The driven end of a brush roller needs a bearing support that fixes to a 3 mm aluminium plate. Datum: the plate's outer face on the roller's axis, z outward. The plate has a 30.2 mm hole and three M4 threads on a 42 mm circle.

The shaft is 12 mm and runs in two sealed 6801 bearings, 12 x 21 x 5. A pulley starts at z = 3 with a boss 14.6 mm across and 0.5 mm high, which touches only the bearing's inner ring, and its belt pulls at z = 9.75 with up to 200 N. The roller hangs on the shaft's inner end and turns at 300 rpm. Its hollow core, 36 mm inside, begins at z = -6, and a collar on the shaft stands at z = -18. The bearings must come out for service. Spray and grit get everywhere. Quantity: 1,000 a year.

The belt pulls outside the plate, so the bearings should be far apart and the outer one close to the pulley. The roller's hollow core gives the room: a 30 mm barrel reaches 17 mm inward, 11 of them inside the core, with 3 mm clear all round and 1 mm to the shaft's collar.

One bearing sits at each end, 15 mm between centres. The outer one is flush with the 3 mm flange, right behind the pulley. At 200 N it carries 200 x 24.25 / 15 = 323 N and the inner one 123 N.

Both seats are bored 0.01 mm under the bearing for a light press. Between them an 18 mm bore leaves each a shoulder, and each comes out from its own end. The flange is 50 mm across with three 4.5 mm holes. All but these is round, so the part is turned from 6061 bar, which leaves 4.5 mm of wall round the inner bearing.

The model, in FreeCAD:

```python
"""Bearing housing."""

import math
import FreeCAD as App
import Part
from FreeCAD import Vector

CLEAR = {3: 3.4, 4: 4.5, 5: 5.5, 6: 6.6}
EASE = 0.5  # lead-in chamfer of turned pieces
TIGHT = 0.01  # interference of bearing seats
B6801 = (12, 21, 5, 14.9)
HOUSING_PCD = 42
HOUSING_STEPS = [(30, -17, 0), (50, 0, 3)]
HOUSING_BORE = [(B6801[1] - TIGHT, -17, -12), (18, -12, -2), (B6801[1] - TIGHT, -2, 3)]


def turned(profile):
    """The solid of a half section (radius, z) about z."""
    points = [Vector(r, 0, z) for r, z in profile]
    face = Part.Face(Part.makePolygon(points + points[:1]))
    return face.revolve(Vector(0, 0, 0), Vector(0, 0, 1), 360)


def contour(steps, inside=False):
    """The line (radius, z) along steps (d, from, to), with a lead-in chamfer on each edge that stands out."""
    sign, line = -1 if inside else 1, []
    for k, (d, z0, z1) in enumerate(steps):
        for z, other, way in ((z0, k - 1, 1), (z1, k + 1, -1)):
            rise = sign * (d - steps[other][0]) / 2 if 0 <= other < len(steps) else 9
            if rise > 2 * EASE and z1 - z0 > 2 * EASE:
                line += [(d / 2 - sign * EASE, z), (d / 2, z + way * EASE)][::way]
            else:
                line.append((d / 2, z))
    return line


def about_axis(line):
    """The solid inside a line (radius, z)."""
    return turned([(0, line[0][1]), *line, (0, line[-1][1])])


def stepped(steps, inside=False):
    return about_axis(contour(steps, inside))


def polar(d, count, start=0):
    return [(d / 2 * math.cos(a), d / 2 * math.sin(a)) for a in (math.radians(start + k * 360 / count) for k in range(count))]


HOUSING_HOLES = [Part.makeCylinder(CLEAR[4] / 2, 3, Vector(x, y, 0)) for x, y in polar(HOUSING_PCD, 3, 270)]

housing = stepped(HOUSING_STEPS)
housing = housing.cut(stepped(HOUSING_BORE, True))
housing = housing.cut(HOUSING_HOLES)

result = housing.removeSplitter()
Part.show(result)
```
